Middle body of a waterproof steering servo, 200,000 a year, at most 40 × 20. z is from the base, x from the middle; axes at y = 0.

- Covers meet it at z 24.5 and 2.7, each on a 0.7 O-ring; four 2 mm screws pass on 35.2 × 15.2.
- Output gear, 17.04 across, x 9.5: bore 5.11, z 23.2 to 25.8, 72 N sideways.
- Gear 1, 15.9 across, from z 21.5; 1.5 pin at x -1.3, foot z 17.6.
- Gear 2, 15.3 across from z 22.95, 8.0 inside; 1.2 pin at x -10.3, foot z 25.6; its hub rests at z 27.85.
- Motor 15 × 18, x -10.45, front z 20.2, boss 4.5; pinion to z 23.2 drives gear 1.
- Potentiometer 11 × 11 × 5, x 9.5, front z 19.0, boss 5, shaft 3 upward.
- Board 17 wide, x -2.3 to 18.4, z 4 to 5, on posts of the bottom cover; its two corners at the output end are cut by 5.4 at 45°.
- Lead grommet: slot 5.6 × 3.2, z 9.4, output end.

Covers, gears, motor and potentiometer are all located from this piece, so it is one moulding in glass-filled nylon, with 1.2 walls and a 1.0 deck between gears and electronics.

The output gear turns on a hollow 5.0 boss with 0.11 of play; a cross rib stiffens its foot, and the potentiometer's shaft rises through it. The second pin stands over the motor pinion, so it can't reach the deck. A hood 6.7 across spans the pinion and carries the pin's boss. Its window lets gear 1 reach the pinion and runs on through the deck, so the core can form it.

Under the deck, a 4.52 bore centres the motor in a cradle. Two hooks hold the potentiometer, with barbs 0.2 behind its back so that they always snap over. Ribs stop 0.2 above the board.

The rooms are octagons that pass inside the screws. The upper O-ring lies in a groove 0.55 deep. Only the lead's hole needs a slide.

CAD program (FreeCAD, mm):

```python
"""Middle case."""

import math
import FreeCAD as App
import Part
from FreeCAD import Vector

CASE_L, CASE_W, CORNER_R = 40, 20, 1.5
SEAM_Z = 24.5
BASE_SEAM_Z = 2.7
DRAFT = 0.5
RIB_DRAFT = 1
LEAD_IN = 0.3
ROOT_R = 0.4
BASE_INSET = (SEAM_Z - BASE_SEAM_Z) * math.tan(math.radians(DRAFT))
WALL = 1.2
DECK_Z, DECK_T = 21.2, 1.0
UNDER_DECK_Z = DECK_Z - DECK_T
CORNER_CUT = 4.45  # the rooms are octagons that pass inside the screws
OCTAGON_R = 3
SEAL_LAND = 0.4
SEAL_GROOVE_W = 0.85
SEAL_GROOVE_H = 0.55
TONGUE_T, TONGUE_H, TONGUE_CHAMFER = 0.85, 0.9, 0.2
SIDE_GAP_L, CORNER_GAP_W, CORNER_GAP_L = 7.4, 3, 4.5  # the tongue is left out where a wheel would thin it
FRONT_GAP_X, FRONT_TONGUE_W = 5.9, 8.4  # and under the output wheel
SCREW_X, SCREW_Y = 35.2, 15.2
SCREW_HOLE_D = 2.3


class Stage:
    def __init__(self, module, pinion, wheel, shift, wheel_addendum):
        self.module = module
        self.pinion = pinion
        self.wheel = wheel
        self.shift = shift
        self.wheel_addendum = wheel_addendum


# Beside each stage: its materials, the tooth force at stall, and the root stresses of pinion / wheel, with the notched values in brackets
STAGE_1 = Stage(0.3, 9, 52, 0.5, 1.05)  # brass on nylon, 2 N: 10 / 15 (18 / 22) MPa
STAGE_2 = Stage(0.4, 8, 37, 0.45, 1.05)  # nylon on acetal, 9 N: 25 / 34 (46 / 53) MPa
STAGE_4 = Stage(0.6, 9, 27, 0.2, 0.9)  # PBT-GF30 on acetal, 73 N: 41 / 42 (70 / 71) MPa
centres = lambda stage: stage.module * (stage.pinion + stage.wheel) / 2
OUTPUT_X = 9.5
CENTRE_X = OUTPUT_X - centres(STAGE_4)
OUTER_X = CENTRE_X - centres(STAGE_2)
MOTOR_X = CENTRE_X - centres(STAGE_1)
CENTRE_PIN_D, CENTRE_PIN_L, OUTER_PIN_D, OUTER_PIN_L, PIN_TOP_Z = 1.5, 18, 1.2, 10, 35.6
PIN_BOSS_D = 3.6
SOCKET_PLAY = 0.01
END_PLAY, TIP_ROOM = 0.1, 0.25  # at each end of a stack, and round the teeth
DECK_GAP, WHEEL_GAP, FACE_GAP = 0.3, 0.45, 0.35  # under gear 1, above it, and between the other faces
GEAR_1_FACE = 1.0
GEAR_2_FACE = 1.5
GEAR_1_Z = DECK_Z + DECK_GAP
GEAR_2_Z = GEAR_1_Z + GEAR_1_FACE + WHEEL_GAP
OUTPUT_Z = GEAR_2_Z + GEAR_2_FACE + FACE_GAP
DRUM_HUB_H = 5.0
HUB_H = 1.6
HUB_SOCKET_H = 2.6
JOURNAL_D, JOURNAL_BORE_D, JOURNAL_RIB_L, JOURNAL_RIB_H = 5.0, 3.4, 17.2, 1.6
JOURNAL_Z = OUTPUT_Z - HUB_H + HUB_SOCKET_H - END_PLAY
CRUSH_R, CRUSH = 0.3, 0.04  # ribs that yield by so much
MOTOR_D = 15
MOTOR_L = 18
MOTOR_BOSS_D = 4.5
MOTOR_PLAY, PILOT_PLAY = 0.1, 0.02  # for the glue, and round the bosses that centre motor and potentiometer
HOOD_D, HOOD_CEILING_Z, HOOD_T = 6.7, 23.6, 1.0
WINDOW_X, WINDOW_L, WINDOW_W, WINDOW_DRAFT = MOTOR_X + 0.7, 2.95, 7.1, 3
TILT_SHIFT = 2.4
CRADLE_H, CRADLE_W, RIB_T, TALL_RIB_T = 8, 9, 1.0, 1.2
POT_W = 11
POT_H = 5
POT_BOSS_D = 5
POT_PLAY = 0.1
POT_SEAT_D, POT_SEAT_H, POT_FENCE_L, POT_FENCE_H, POT_RIB_PITCH = 7.2, 1.2, 9, 4.2, 7
HOOK_W, HOOK_T, HOOK_BARB, HOOK_LAND, HOOK_NOSE_L, HOOK_WINDOW_L = 3, 0.8, 0.4, 0.3, 1.2, 1.0  # 1.2% of strain as it opens
HOOK_ROOM = 0.2  # between the potentiometer's back and the barbs, so that they always snap over
POT_Z = UNDER_DECK_Z - POT_SEAT_H
POT_BACK_Z = POT_Z - POT_H
BARB_Z = POT_BACK_Z - HOOK_ROOM
BOARD_T = 1.0
BOARD_Z = 4.0
BOARD_RESTS_X = (-1.2, 11.5)
BOARD_RIB_Y = 7.65
BOARD_RIB_W = 1.55
BOARD_STOP_X = -3.1
BOARD_STOP_Z = 4.1
BOARD_PLAY = 0.2  # under the ribs, so that the board never holds the bottom cover off its seal
GROMMET_Z = 9.4
GROMMET_W = 5.6
GROMMET_H = 3.2
GROMMET_X = CASE_L / 2 - (SEAM_Z - GROMMET_Z) * math.tan(math.radians(DRAFT))
GROMMET_NECK_L = WALL + 2 * (GROMMET_Z - BASE_SEAM_Z) * math.tan(math.radians(DRAFT))


def up(shape, z, x=0, y=0):
    """The shape set at height z, facing up."""
    return shape.translated(Vector(x, y, z))


def down(shape, z, x=0, y=0):
    """The shape set at height z, facing down."""
    return shape.rotated(Vector(0, 0, 0), Vector(1, 0, 0), 180).translated(Vector(x, y, z))


def slope(degrees):
    return math.tan(math.radians(degrees))


def rounded(corners, r):
    """A closed wire round the corners, each rounded to r."""
    arcs = []
    for i, corner in enumerate(corners):
        a = (corners[i - 1] - corner).normalize()
        b = (corners[(i + 1) % len(corners)] - corner).normalize()
        half = a.getAngle(b) / 2
        middle = (a + b).normalize()
        cut = r / math.tan(half)
        arcs.append((corner + a * cut, corner + middle * (r / math.sin(half) - r), corner + b * cut))
    edges = []
    for i, (start, middle, end) in enumerate(arcs):
        edges.append(Part.Arc(start, middle, end).toShape())
        edges.append(Part.LineSegment(end, arcs[(i + 1) % len(arcs)][0]).toShape())
    return Part.Wire(edges)


def rectangle(l, w):
    """The corners of a centred rectangle."""
    return [Vector(l / 2, -w / 2, 0), Vector(l / 2, w / 2, 0), Vector(-l / 2, w / 2, 0), Vector(-l / 2, -w / 2, 0)]


def outline(inset=0):
    """The case in plan."""
    return rounded(rectangle(CASE_L - 2 * inset, CASE_W - 2 * inset), CORNER_R - inset)


def octagon(inset):
    """The case in plan with its corners cut off inside the screws: rooms, tongues and seals follow it."""
    x, y = CASE_L / 2 - inset, CASE_W / 2 - inset
    cut = CORNER_CUT * math.sqrt(2) - inset * (2 - math.sqrt(2))
    corners = [(x, cut - y), (x, y - cut), (x - cut, y), (cut - x, y), (-x, y - cut), (-x, cut - y), (cut - x, -y), (x - cut, -y)]
    return rounded([Vector(px, py, 0) for px, py in corners], OCTAGON_R - inset)


def drafted(plan, height, angle, inset=0):
    """A plan raised from z = 0; its sides lean in by the draft."""
    top = plan(inset + height * slope(angle)).translated(Vector(0, 0, height))
    return Part.makeLoft([plan(inset), top], True, True)


def block(l, w, height, angle):
    """A centred rectangular rib with draft."""
    def plan(inset):
        corners = rectangle(l - 2 * inset, w - 2 * inset)
        return Part.makePolygon(corners + corners[:1])
    return drafted(plan, height, angle)


def stud(d, height, angle):
    """A round boss with draft."""
    return Part.makeCone(d / 2, d / 2 - height * slope(angle), height)


def box(l, w, height):
    """A box centred on the z axis."""
    return Part.makeBox(l, w, height, Vector(-l / 2, -w / 2, 0))


def prism(wire, height):
    return Part.Face(wire).extrude(Vector(0, 0, height))


def slot(length, r, height):
    """A slot along x; the length is from centre to centre."""
    a = length / 2
    return prism(Part.Wire([
        Part.LineSegment(Vector(-a, -r, 0), Vector(a, -r, 0)).toShape(),
        Part.Arc(Vector(a, -r, 0), Vector(a + r, 0, 0), Vector(a, r, 0)).toShape(),
        Part.LineSegment(Vector(a, r, 0), Vector(-a, r, 0)).toShape(),
        Part.Arc(Vector(-a, r, 0), Vector(-a - r, 0, 0), Vector(-a, -r, 0)).toShape(),
    ]), height)


def turned(points):
    """A profile of radii and heights revolved about the z axis."""
    profile = Part.makePolygon([Vector(r, 0, z) for r, z in points + points[:1]])
    return Part.Face(profile).revolve(Vector(0, 0, 0), Vector(0, 0, 1), 360)


def across(points, width, z, angle):
    """A profile in x and z with a width along y, which is given at height z and grows upwards by the draft."""
    sides = []
    for side in (-1, 1):
        sides.append(Part.makePolygon([Vector(px, side * (width / 2 + (pz - z) * slope(angle)), pz) for px, pz in points + points[:1]]))
    return Part.makeLoft(sides, True, True)


def level_edges(shape, z):
    return [e for e in shape.Edges if abs(e.CenterOfMass.z - z) < 0.01]


def core_pin(d, depth, lead=LEAD_IN, taper=0):
    """A moulded hole with its lead-in, from z = 0 down."""
    return turned([(0, 0), (0, -depth), (d / 2 - depth * slope(taper), -depth), (d / 2, -lead), (d / 2 + lead * slope(30), 0)])


def wheel_radius(stage):
    return stage.module * (stage.wheel / 2 - stage.shift + stage.wheel_addendum)


def hood_window():
    """The way under the hood for gear 1; it runs on through the deck, so that the core can form it."""
    return up(block(WINDOW_L, WINDOW_W, HOOD_CEILING_Z - UNDER_DECK_Z, WINDOW_DRAFT), UNDER_DECK_Z, WINDOW_X + WINDOW_L / 2)


def pot_hooks():
    """The two snap hooks of the potentiometer, before their windows free the arms."""
    inner, barb, tip_z = POT_W / 2 + POT_PLAY, POT_W / 2 - HOOK_BARB, BARB_Z - HOOK_NOSE_L
    lean = slope(WINDOW_DRAFT + DRAFT)  # the arms follow their windows, whose steel shuts on the core
    hook = across([(barb, UNDER_DECK_Z), (barb, BARB_Z - HOOK_LAND), (inner, tip_z), (inner + HOOK_T - HOOK_NOSE_L * lean, tip_z),
                   (inner + HOOK_T + (UNDER_DECK_Z - BARB_Z) * lean, UNDER_DECK_Z)], HOOK_W, UNDER_DECK_Z, DRAFT)
    return [h.translated(Vector(OUTPUT_X, 0, 0)) for h in (hook, hook.mirror(Vector(0, 0, 0), Vector(1, 0, 0)))]


def hook_windows():
    """The ways through the deck for the steel that forms the barbs."""
    inner, height = POT_W / 2 + POT_PLAY, DECK_Z - BARB_Z
    window = across([(inner - HOOK_WINDOW_L, BARB_Z), (inner, BARB_Z), (inner + height * slope(WINDOW_DRAFT), DECK_Z),
                     (inner - HOOK_WINDOW_L - height * slope(WINDOW_DRAFT), DECK_Z)], HOOK_W + 2 * POT_PLAY, BARB_Z, WINDOW_DRAFT)
    return [w.translated(Vector(OUTPUT_X, 0, 0)) for w in (window, window.mirror(Vector(0, 0, 0), Vector(1, 0, 0)))]


def grommet_hole():
    hole = slot(GROMMET_W - GROMMET_H, GROMMET_H / 2, CASE_L)
    hole = hole.rotated(Vector(0, 0, 0), Vector(1, 1, 1), 120)  # length along y, depth along x
    return hole.translated(Vector(GROMMET_X - GROMMET_NECK_L - ROOT_R, 0, GROMMET_Z))


def crush_rib(length):
    """A round rib that stands on z = 0 and runs out in a lead-in."""
    return turned([(0, 0), (CRUSH_R, 0), (CRUSH_R, length - 2 * LEAD_IN), (CRUSH_R / 2, length), (0, length)])


# room for motor, potentiometer and board
room = up(drafted(octagon, UNDER_DECK_Z - BASE_SEAM_Z, DRAFT, BASE_INSET + WALL), BASE_SEAM_Z)
room = room.makeFillet(ROOT_R, level_edges(room, UNDER_DECK_Z))

# cradle for the motor, with the boss of the centre pin
cradle = stud(MOTOR_D + MOTOR_PLAY + 2 * TALL_RIB_T, CRADLE_H, DRAFT)
cradle = cradle.common(block(MOTOR_D, CRADLE_W, CRADLE_H, DRAFT).translated(Vector(MOTOR_D / 2, 0, 0)))
cradle = down(cradle, UNDER_DECK_Z, MOTOR_X)
cradle = cradle.fuse(down(stud(PIN_BOSS_D, UNDER_DECK_Z - (PIN_TOP_Z - CENTRE_PIN_L - RIB_T), DRAFT), UNDER_DECK_Z, CENTRE_X))
motor_r = (MOTOR_D + MOTOR_PLAY) / 2
cradle = cradle.cut(down(Part.makeCone(motor_r, motor_r + MOTOR_L * slope(DRAFT), MOTOR_L), UNDER_DECK_Z, MOTOR_X))

case = down(drafted(outline, SEAM_Z - BASE_SEAM_Z, DRAFT), SEAM_Z)
case = case.cut(room)

# groove for the upper seal, tongue and gear well
case = case.cut(down(prism(octagon(SEAL_LAND), SEAL_GROOVE_H), SEAM_Z))
tongue = up(prism(octagon(SEAL_LAND + SEAL_GROOVE_W), SEAL_GROOVE_H + TONGUE_H), SEAM_Z - SEAL_GROOVE_H)
tongue = tongue.makeChamfer(TONGUE_CHAMFER, level_edges(tongue, SEAM_Z + TONGUE_H))
case = case.fuse(tongue).removeSplitter()
well_h = SEAM_Z + TONGUE_H - DECK_Z
case = case.cut(down(drafted(octagon, well_h, DRAFT, SEAL_LAND + SEAL_GROOVE_W + TONGUE_T), SEAM_Z + TONGUE_H))

# the wheels of gears 1 and 2 are let into the tongue
case = case.cut(up(slot(TILT_SHIFT, wheel_radius(STAGE_1) + TIP_ROOM, well_h), DECK_Z, CENTRE_X + TILT_SHIFT / 2))
case = case.cut(up(Part.makeCylinder(wheel_radius(STAGE_2) + TIP_ROOM, well_h), DECK_Z, OUTER_X))
gaps = [up(box(SIDE_GAP_L, CASE_W, TONGUE_H), SEAM_Z, CENTRE_X + TILT_SHIFT / 2)]
for angle in (135, 225):
    gap = box(CORNER_GAP_W, CORNER_GAP_L, TONGUE_H).translated(Vector(wheel_radius(STAGE_2), 0, 0))
    gaps.append(up(gap.rotated(Vector(0, 0, 0), Vector(0, 0, 1), angle), SEAM_Z, OUTER_X))
for side in (-1, 1):
    gaps.append(up(box(CASE_L / 2, CASE_W / 2, TONGUE_H), SEAM_Z, FRONT_GAP_X + CASE_L / 4, side * (FRONT_TONGUE_W + CASE_W / 2) / 2))
gaps.append(up(Part.makeCylinder(wheel_radius(STAGE_4) + TIP_ROOM, TONGUE_H), SEAM_Z, OUTPUT_X))
for gap in gaps:
    case = case.cut(gap)
case = case.removeSplitter()

# on the deck: journal of the output gear with its rib, thrust face of gear 1, hood with the outer pin's boss
journal = up(Part.makeCylinder(JOURNAL_D / 2, JOURNAL_Z - DECK_Z), DECK_Z, OUTPUT_X)
journal = journal.makeChamfer(LEAD_IN, level_edges(journal, JOURNAL_Z))
added = [up(block(RIB_T, JOURNAL_RIB_L, JOURNAL_RIB_H, RIB_DRAFT), DECK_Z, OUTPUT_X), journal]
for x, d, z in ((CENTRE_X, PIN_BOSS_D, GEAR_1_Z - END_PLAY), (MOTOR_X, HOOD_D, HOOD_CEILING_Z + HOOD_T)):
    added.append(up(stud(d, z - DECK_Z, RIB_DRAFT), DECK_Z, x))
added.append(up(stud(PIN_BOSS_D, GEAR_2_Z + DRUM_HUB_H - END_PLAY - HOOD_CEILING_Z - HOOD_T, RIB_DRAFT), HOOD_CEILING_Z + HOOD_T, OUTER_X))

# under the deck: cradle of the motor; seat, fences, crush ribs and hooks of the potentiometer
added.append(cradle)
added.append(down(stud(POT_SEAT_D, POT_SEAT_H, RIB_DRAFT), UNDER_DECK_Z, OUTPUT_X))
for side in (-1, 1):
    added.append(down(block(POT_FENCE_L, RIB_T, POT_FENCE_H, RIB_DRAFT), UNDER_DECK_Z, OUTPUT_X, side * (POT_W + 2 * POT_PLAY + RIB_T) / 2))
    for end in (-1, 1):
        added.append(down(crush_rib(POT_FENCE_H - LEAD_IN), UNDER_DECK_Z,
                          OUTPUT_X + end * POT_RIB_PITCH / 2, side * (POT_W / 2 + CRUSH_R - CRUSH)))
added += pot_hooks()

# ribs on the side walls: four keep the board on its posts, and two stop it endwise
for x, z in [(x, BOARD_Z + BOARD_T + BOARD_PLAY) for x in BOARD_RESTS_X] + [(BOARD_STOP_X, BOARD_STOP_Z)]:
    for side in (-1, 1):
        added.append(down(block(TALL_RIB_T, BOARD_RIB_W, UNDER_DECK_Z - z, DRAFT), UNDER_DECK_Z, x, side * (BOARD_RIB_Y + BOARD_RIB_W / 2)))
for shape in added:
    case = case.fuse(shape)
case = case.removeSplitter()

# holes
holes = hook_windows()
holes.append(down(core_pin(MOTOR_BOSS_D + PILOT_PLAY, HOOD_CEILING_Z - UNDER_DECK_Z, taper=DRAFT), UNDER_DECK_Z, MOTOR_X))
holes.append(hood_window())
holes.append(down(core_pin(JOURNAL_BORE_D, JOURNAL_Z - UNDER_DECK_Z, taper=DRAFT), UNDER_DECK_Z, OUTPUT_X))
holes.append(down(core_pin(POT_BOSS_D + PILOT_PLAY, POT_SEAT_H), POT_Z, OUTPUT_X))
for x, z, d, length in ((CENTRE_X, GEAR_1_Z - END_PLAY, CENTRE_PIN_D, CENTRE_PIN_L), (OUTER_X, GEAR_2_Z + DRUM_HUB_H - END_PLAY, OUTER_PIN_D, OUTER_PIN_L)):
    holes.append(up(core_pin(d + SOCKET_PLAY, z - (PIN_TOP_Z - length)), z, x))
screw_hole = stud(SCREW_HOLE_D, (SEAM_Z - BASE_SEAM_Z) / 2, DRAFT)
for x in (-SCREW_X / 2, SCREW_X / 2):
    for y in (-SCREW_Y / 2, SCREW_Y / 2):
        holes.append(down(screw_hole, SEAM_Z, x, y))
        holes.append(up(screw_hole, BASE_SEAM_Z, x, y))
holes.append(grommet_hole())
for hole in holes:
    case = case.cut(hole)

result = case.removeSplitter()
Part.show(result)
```
